Three hundred times a year we need the post that limits the shoulder swing of a robot. It stands in the swinging arm and meets cast lugs on the turret.

Heights are from the mouth of its seat in the arm, which is bored to suit, 43 mm deep. That mouth lies at the foot of a well 28 mm wide and 14 mm deep. An M5 set screw enters the seat from the side, 33 mm below the mouth. The lugs begin at height 22 and run on past height 40. A rubber sleeve with a 2 mm wall and 16 mm long covers its tip. The turret's disc begins at height 40, with its rim 13 mm from the post's axis; the post must stay clear of it in use and pass it when pulled out.

The post is 152 mm from the shoulder axis. It must hold the drive's peak of 2,690 N m without a permanent set. A full-speed overrun brings 260 J, which it may absorb by bending but not by breaking. It must then pull out by hand tools. Spray mist reaches it.

Two loads decide this post: one it must survive, and one it may be spent on.

Peak torque gives 2,690 / 0.152 = 17.7 kN, centred 29.5 mm above the seat, so 522 N m. At 20 mm diameter that is 665 MPa. An 18 mm post would see 912. Quenched and tempered 42CrMo4 yields at about 750 and stays ductile, so 20 mm holds. With its sleeve it measures 24 mm, and passes the disc's rim with 1 mm to spare when it is pulled out.

In an overrun the post turns plastic at about 750 × 20³ / 6 = 1,000 N m, so 260 J bends it by roughly 15°. I don't harden it further, since it must bend and not snap.

It is 80 mm long, so it ends at height 37, short of the disc, and is ground 0.04 mm under size for a slip fit. A groove 6 mm wide and 1 mm deep takes the set screw's tip, so the burr it raises stays below the surface and the post still pulls out. Ends are chamfered 1 mm.

Left bare, the post would rust fast in its seat from the spray mist, and no longer pull out by hand. So it is blackened, which adds only about a micrometre and leaves the slip fit as it is. Blackening alone wouldn't keep the mist off for long, so the post goes in with water-resistant grease from its foot up to the sleeve, which also fills the gap in the seat. A new post is greased likewise.

The model, in CadQuery:

```python
"""J2 stop post."""

import cadquery as cq

SLIP = 0.04

# A ductile post with a polyurethane buffer, seated at the foot of a well, so that it has a length to bend over.
d = 20
length = 80
free = 37  # what stands out of the seat
POST_GROOVE = (7, 6, 1)
edge = 1

# How far the groove of a post lies under the mouth of its seat.
below, width, depth = POST_GROOVE
groove_middle = length - free - below - width / 2

# 42CrMo4, quenched and tempered, then blackened; goes in with water-resistant grease
# The mouth of its seat lies on z = 0.
post = (
    cq.Workplane("XY", origin=(0, 0, free - length))
    .circle((d - SLIP) / 2)
    .extrude(length)
    .faces("<Z or >Z")
    .edges()
    .chamfer(edge)
)

groove = (
    cq.Workplane("XY", origin=(0, 0, -groove_middle - width / 2))
    .circle(d / 2)
    .circle(d / 2 - depth)
    .extrude(width)
)

result = post.cut(groove)
```
